We need the turning body of a mower's hub motor wheel. Places run from its open face, in mm.

- Tyre, glued on: 1 to 68, bore 81 mm at the open side, narrowing by 0.6 degrees a side, with eight lengthwise grooves 4.1 wide and 0.95 deep.
- Cover and ring gear: they enter a 78 mm bore, and the gear's far face lies at 21. Six M3 screws on a 70 mm circle clamp both and reach to 30.
- Rotor: 60 mm across, 24 to 54, spinning the other way. Wires reach to 62.5, within 26 mm of the axis.
- Bearing: 26 mm outside, 63.8 to 71.8, put in through the open face. Lip seal: 18 mm outside, 72.2 to 76.2.
- The fork's leg stands at 76.8.

Loads are 210 N up or sideways at the tread, and 3 N m. Wet grass. 30,000 a year.

A deep cup with columns, ribs and a boss is a die casting. A380 fills thin walls, carries heat out of the motor and takes paint against the wet.

The outside follows the tyre's taper, which serves as draft. Eight ribs, 4 mm wide and 0.9 mm high, drive the tyre, and a lip at the open face stops it. The end wall is 2.4 mm thick and stays clear of the wires.

Six columns grow from that wall to the ring gear's face, tapped 10.5 mm deep. They pass the rotor with about 1.2 mm to spare. Ribs tie them to the boss, which ends 0.6 mm short of the fork.

The mouth and the seats of bearing and seal are bored in one chucking, so gear and bearing share an axis. The 78 mm bore leaves the thinnest wall, 1.3 mm beside the ring gear, which backs it there.

The model, in build123d:

```python
"""Hub shell. z runs along the axle from the open face, on the left at z = -33, toward the bearing's boss."""

import functools
import math
from build123d import *

RIB = 2
DRAFT = 1
TYRE_MID = 1.5
TYRE_W = 67
TYRE_R = 50
LUGS = 8
TYRE_LEFT, TYRE_RIGHT = TYRE_MID - TYRE_W / 2, TYRE_MID + TYRE_W / 2
FACE_LEFT = -33
BOSS_RIGHT = 43.2
BOSS_D = 33.4
SHELL_R, SHELL_LIP_R, SHELL_WALL, SHELL_DRAFT, CORE_DRAFT = 40.5, 41.8, 2.4, 0.6, 1.2
SHELL_BORE, KEY_RIB_W, KEY_RIB_H = 78, 4, 0.9
BOLT_R, BOLTS, BOLT_BOSS, BOLT_THREAD = 35, 6, 6.4, 10.5
STOCK = 0.5
WHEEL_BEARING = (10, 15.1, 26, 8)
WHEEL_SEAL, SEAL_LEAD = (10, 18, 4), 0.8  # pressed in from outside, flush with the boss
RIGHT_BEARING = 30.8
RING_Z, RING_W = -20, 8


def slope(degrees):
    return math.tan(math.radians(degrees))


def polar(radius, degrees):
    return radius * math.cos(math.radians(degrees)), radius * math.sin(math.radians(degrees))


def circle_of(radius, count, start=0, about=(0, 0)):
    return [tuple(a + b for a, b in zip(about, polar(radius, start + 360 * k / count))) for k in range(count)]


def discs(diameter, z, spots=((0, 0),)):
    with BuildSketch(Plane.XY.offset(z)) as outline:
        with Locations(*spots):
            Circle(diameter / 2)
    return outline.sketch


def bar(start, end, width, z):
    """The outline of a rib or a slot, with round ends about two points."""
    a, b = Vector(start), Vector(end)
    with BuildSketch(Plane.XY.offset(z)) as outline:
        SlotCenterPoint((a + b) / 2, b, width)
    return outline.sketch


def section(*corners):
    """Half the section of a round piece, from (radius, height) corners."""
    with BuildSketch(Plane.XZ) as outline:
        Polygon(*corners, align=None)
    return outline.sketch


def rounded(plane, *corners):
    """A polygon from (x, y, corner radius)."""
    with BuildSketch(plane) as outline:
        Polygon(*[c[:2] for c in corners], align=None)
        for x, y, radius in corners:
            if radius:
                fillet(outline.vertices().sort_by_distance((x, y, 0))[0], radius)
    return outline.sketch


BOLT_SPOTS = circle_of(BOLT_R, BOLTS, 30)
RING_END = RING_Z + RING_W


def shell_radius(z):
    return SHELL_R - (z - TYRE_LEFT) * slope(SHELL_DRAFT)


def key_ribs(play=0):
    """The ribs by which the shell drives the tyre, at the tyre's left edge."""
    with BuildSketch(Plane.XY.offset(TYRE_LEFT)) as ribs:
        with PolarLocations(SHELL_R - 0.6, LUGS):
            RectangleRounded(2 * (KEY_RIB_H + 0.6 + play), KEY_RIB_W + 2 * play, 0.9 + play)
    return ribs.sketch


def boss_section(plate, face, bearing_shoulder, mouth, way):
    """A bearing boss as cast, with stock in its bores and the seal's lead-in; way points out of the wheel."""
    boss, seal, seat = BOSS_D / 2, WHEEL_SEAL[1] / 2 - STOCK, WHEEL_BEARING[2] / 2 - STOCK
    floor, shoulder, waist = plate - way * SHELL_WALL, bearing_shoulder - way * STOCK, face - way * 2 * SEAL_LEAD
    return rounded(Plane.XZ, (seal + 2 * STOCK, face, 0), (boss - 1, face, 0), (boss - 0.2, face - way * 0.8, 0), (boss + 0.1, plate, 0), (boss + 1, floor, 0), (boss - 0.3, floor, 0.8), (boss - 0.6, mouth, 0),
                   (seat + 0.2, mouth, 0), (seat - 0.3, shoulder, 0.6), (seal + 0.2, shoulder, 0), (seal, waist, 0))


def boss_bores(face, bearing_shoulder, mouth, way):
    """(radius, place) of the bored seats, from the mouth outward; the bearing's is K7."""
    seal, seat = WHEEL_SEAL[1] / 2, WHEEL_BEARING[2] / 2 - 0.002
    return [(seat + 0.4, mouth), (seat, mouth + way * 0.4), (seat, bearing_shoulder), (seal, bearing_shoulder), (seal, face)]


SHELL_BOSS = (BOSS_RIGHT, RIGHT_BEARING + WHEEL_BEARING[3], RIGHT_BEARING, 1)
SHELL_MOUTH = [(SHELL_BORE / 2 + 0.5, FACE_LEFT), (SHELL_BORE / 2, FACE_LEFT + 1.4), (SHELL_BORE / 2, RING_END)]


@functools.cache
def shell_casting():
    floor, room = TYRE_RIGHT - SHELL_WALL, SHELL_BORE / 2 - STOCK
    step = RING_END - STOCK
    with BuildPart() as shell:
        with BuildSketch(Plane.XZ) as wall:
            Polygon((room + 0.2, FACE_LEFT - STOCK), (SHELL_LIP_R + 0.05, FACE_LEFT - STOCK), (SHELL_LIP_R - 0.1, TYRE_LEFT), (SHELL_R, TYRE_LEFT), (shell_radius(TYRE_RIGHT), TYRE_RIGHT), (BOSS_D / 2 - 2, TYRE_RIGHT),
                    (BOSS_D / 2 - 2, floor), (room + 0.2 - (floor - FACE_LEFT) * slope(CORE_DRAFT), floor), align=None)
            fillet(wall.vertices().filter_by(lambda v: v.X > BOLT_R and v.Y > 0), 1)
        revolve(axis=Axis.Z)
        extrude(key_ribs(), TYRE_W - 3, taper=SHELL_DRAFT)
        revolve(boss_section(TYRE_RIGHT, *SHELL_BOSS))
        # screw columns and ribs
        with BuildPart():
            for k in range(BOLTS):
                angle = 30 + 360 * k / BOLTS
                extrude(bar(polar(BOLT_R, angle), polar(SHELL_R, angle), BOLT_BOSS + 2 * (floor - step) * slope(DRAFT), floor), step - floor, taper=DRAFT)
                extrude(bar(polar(BOSS_D / 2 - 1, angle), polar(BOLT_R, angle), RIB, floor), -1.5, taper=5)
            Cylinder(room + 0.3, 2 * TYRE_W, mode=Mode.INTERSECT)
    return shell.part


with BuildPart() as shell:
    add(shell_casting())
    # faced and bored in one chucking: the mouth for ring gear and cover, the bearing's seat and the seal's
    extrude(discs(2 * TYRE_R, FACE_LEFT), -2 * STOCK, mode=Mode.SUBTRACT)
    revolve(section((0, FACE_LEFT), *SHELL_MOUTH, (0, RING_END)), mode=Mode.SUBTRACT)
    revolve(section((0, RIGHT_BEARING), *boss_bores(*SHELL_BOSS), (0, BOSS_RIGHT)), mode=Mode.SUBTRACT)
    extrude(discs(3, RING_END, BOLT_SPOTS), BOLT_THREAD, mode=Mode.SUBTRACT)
    extrude(discs(2.5, RING_END, BOLT_SPOTS), BOLT_THREAD + 2, mode=Mode.SUBTRACT)

result = shell.part
```
